Under each front motor of a small drone is a cavity with screw heads and wires. This part closes the right-hand one from below.

Datum: centre of the cavity, on the arm's underside; x outward along the arm, z up; mm.

- Recess in the arm: 17.0 diameter, 0.9 deep, with a straight side 8.05 from the centre, facing 34° anticlockwise from x as seen from above.
- A slot 4.1 wide joins the recess toward the hinge, centred on y −3.3 and ending at x −13.45. It must be covered too. It has side walls only within the round pod, to about x −9; beyond, the arm's underside lies about 0.9 above the datum.
- Above the recess the cavity is 16.3 across, and 3.2 wide along the slot. That leaves a ledge about 0.3 wide round the disc, and none at the middle of the straight side.
- A 0.8 coaxial cable crosses the closed face about 6 from the centre, toward the straight side and 1.2 to the right of its middle line.
- Screw heads begin 3.8 above the datum; wires lie among and below them, the coaxial cable down to 1.4.
- It carries no flight load, but must stay on through vibration and handling.
- Flush underneath, light, dry outdoor use.
- Needed: 1,000,000 a year.

With no flight load to carry, the cap can be a thin plate bonded into its recess. I use PA6-GF30, which is stiff at this thickness, and a plain two-plate mould with no slides.

The plate is 0.85 mm thick in a 0.9 mm recess, so the disc sits flush with room for adhesive. Its 16.9 mm disc leaves 0.05 mm all round. It laps the ledge by only 0.28 mm, so the adhesive must fill the gap round the rim as well. The straight side sets its angle, and a 4 mm wide tongue covers the slot toward the hinge. Past x −9 the slot has no side walls, and there the tongue alone would stand about 0.9 mm below the arm. So I ask the arm's designer for a pad round the slot before the moulds are made: level with the datum, 1 mm wider than the slot on each side and reaching to x −14.5. The tongue then lies flush in the pad; without the pad it isn't flush.

A 1.5 mm wide notch, open at the straight side, lets the cap go on after the coaxial cable is in place. A closed hole would mean threading the cable and its connector through.

A small flat on the rim takes the gate, so its stub stays clear of the recess wall. The upper face is plain. A ring on it, 6.4 mm across and 0.8 mm high, would do no work: its 0.9 mm wall on a 0.85 mm plate would invite a sink mark in the outer face, and its top, 1.65 mm above the datum, would all but touch the coaxial cable. The plain plate stays 0.55 mm below the cable's lowest point. The model below shows only the cap, without the arm's pad.

CAD program (build123d, mm):

```python
"""Right pod cap."""

import math
from functools import cache
from build123d import *

FRONT_ROTOR, FRONT_CANT = (89, 62.3, 50), 3          # middle of the bell's top; it leans back
REAR_ROTOR, REAR_CANT = (83.7, -62.3, 28), 8         # it leans outward along its arm
FRONT_PIVOT = (27.8, 36)
FRONT_SWEEP = 20.8
REAR_PIVOT = (28.5, -29, 17)
REAR_SKEW = 27.7
REAR_SWEEP = -33.8
LEG_ANGLE = 34
LEG_SHIFT = -1.2


def tan(degrees):
    return math.tan(math.radians(degrees))


def polar(radius, degrees):
    return radius * math.cos(math.radians(degrees)), radius * math.sin(math.radians(degrees))


def oblong(x, y, width, length, r=0):
    return [(x + i * width / 2, y + j * length / 2, r) for i, j in ((1, 1), (-1, 1), (-1, -1), (1, -1))]


def outline(points, z=0, inset=0, on=Plane.XY):
    """A closed wire through corners (x, y, radius), moved inward by inset."""
    spots, radii = [Vector(p[0], p[1]) for p in points], [p[2] if len(p) > 2 else 0 for p in points]
    n = len(spots)
    hand = math.copysign(1, sum(spots[k - 1].cross(spots[k]).Z for k in range(n)))
    marks = []
    for k, spot in enumerate(spots):
        come, go = (spot - spots[k - 1]).normalized(), (spots[(k + 1) % n] - spot).normalized()
        turn = math.atan2(come.cross(go).Z, come.dot(go))
        if abs(turn) < 1e-6:
            continue
        left = Vector(-come.Y - go.Y, come.X + go.X).normalized()
        spot = spot + left * (hand * inset / math.cos(turn / 2)) + Vector(0, 0, z)
        r = max(radii[k] - inset * hand * math.copysign(1, turn), 0.15) if radii[k] else 0
        run, sag = r * abs(math.tan(turn / 2)), math.copysign(r / math.cos(turn / 2) - r, turn)
        marks.append([on.from_local_coords(p) for p in ((spot - come * run, spot + left * sag, spot + go * run) if r else (spot,))])
    edges = []
    for mark, following in zip(marks, marks[1:] + marks[:1]):
        edges += [Edge.make_three_point_arc(*mark)] if len(mark) == 3 else []
        edges.append(Edge.make_line(mark[-1], following[0]))
    return Wire(edges)


def stack(*wires):
    return Solid.make_loft(list(wires), ruled=True)


def prism(points, z0, z1, draft=0, inset=0, on=Plane.XY):
    """An outline drawn out from z0 to z1; it narrows toward z1 by the draft."""
    if not draft:
        return Solid.extrude(Face(outline(points, z0, inset, on)), on.z_dir * (z1 - z0))
    return stack(outline(points, z0, inset, on), outline(points, z1, inset + abs(z1 - z0) * tan(draft), on))


def block(x0, x1, y0, y1, z0, z1):
    return Solid.make_box(x1 - x0, y1 - y0, z1 - z0, Plane((x0, y0, z0)))


def post(x, y, z0, z1, d, draft=0, on=Plane.XY):
    """A round boss or core pin of diameter d at z0; it narrows toward z1 by the draft."""
    foot, height = Plane(on.from_local_coords((x, y, z0)), on.x_dir, on.z_dir * math.copysign(1, z1 - z0)), abs(z1 - z0)
    return Solid.make_cone(d / 2, d / 2 - height * tan(draft), height, foot) if draft else Solid.make_cylinder(d / 2, height, foot)


def one(shapes):
    """The largest solid of a result."""
    return max(shapes.solids(), key=lambda solid: solid.volume)


FRONT_HINGE = Plane((*FRONT_PIVOT, 0), (*polar(1, FRONT_SWEEP), 0), (0, 0, 1))     # x runs along the right front arm
REAR_HINGE = Plane(REAR_PIVOT, (*polar(1, REAR_SKEW), 0), (0, 0, 1))               # x is the right rear hinge's axis


def rotor_plane(centre, cant, lean, heading):
    """On the bell's top: z along the shaft, which leans toward lean; x toward heading."""
    up = Vector(*polar(math.sin(math.radians(cant)), lean), math.cos(math.radians(cant)))
    ahead = Vector(*polar(1, heading), 0)
    return Plane(centre, ahead - up * ahead.dot(up), up)


def within(frame, plane):
    """A plane in the coordinates of a frame."""
    return Plane(frame.location.inverse() * plane.location)


FRONT_MOTOR = rotor_plane(FRONT_ROTOR, FRONT_CANT, -90, FRONT_SWEEP)      # x points outward along the arm
REAR_MOTOR = rotor_plane(REAR_ROTOR, REAR_CANT, REAR_SWEEP, REAR_SWEEP)
FRONT_SEAT, REAR_SEAT = within(FRONT_HINGE, FRONT_MOTOR), within(REAR_HINGE, REAR_MOTOR)
FRONT_POD, REAR_POD = (tuple(seat.from_local_coords((0, 0, -8.4)))[:2] for seat in (FRONT_SEAT, REAR_SEAT))
LEG_FRAME = Plane((*FRONT_POD, 0), (*polar(1, LEG_ANGLE), 0), (0, 0, 1))   # x points from the pod to the leg
CAP_Z = 33.8


def cap_shape(z0, z1, grow=0):
    x, y = FRONT_POD
    disc = post(x, y, z0, z1, 16.9 + 2 * grow).cut(block(8.0 + grow, 12, -9, 9, 20, 50).moved(LEG_FRAME.location))
    return one(one(disc).fuse(prism(oblong(x - 9.4, 0, 8, 4, 0.8), z0, z1, inset=-grow)))


@cache
def make_pod_cap_right():
    with BuildPart() as cap:
        add(cap_shape(CAP_Z, CAP_Z + 0.85).moved(Pos(-FRONT_POD[0], -FRONT_POD[1], -CAP_Z)))
        with BuildSketch():
            with Locations(Rot(0, 0, LEG_ANGLE) * Pos(8, LEG_SHIFT)):
                SlotOverall(5, 1.5, mode=Mode.ADD)                                             # the antenna's cable passes here
            with Locations((0, -9.2)):
                Rectangle(6, 2)                                                                # a flat for the gate
        extrude(amount=1, mode=Mode.SUBTRACT)
    return cap.part


result = make_pod_cap_right()
```
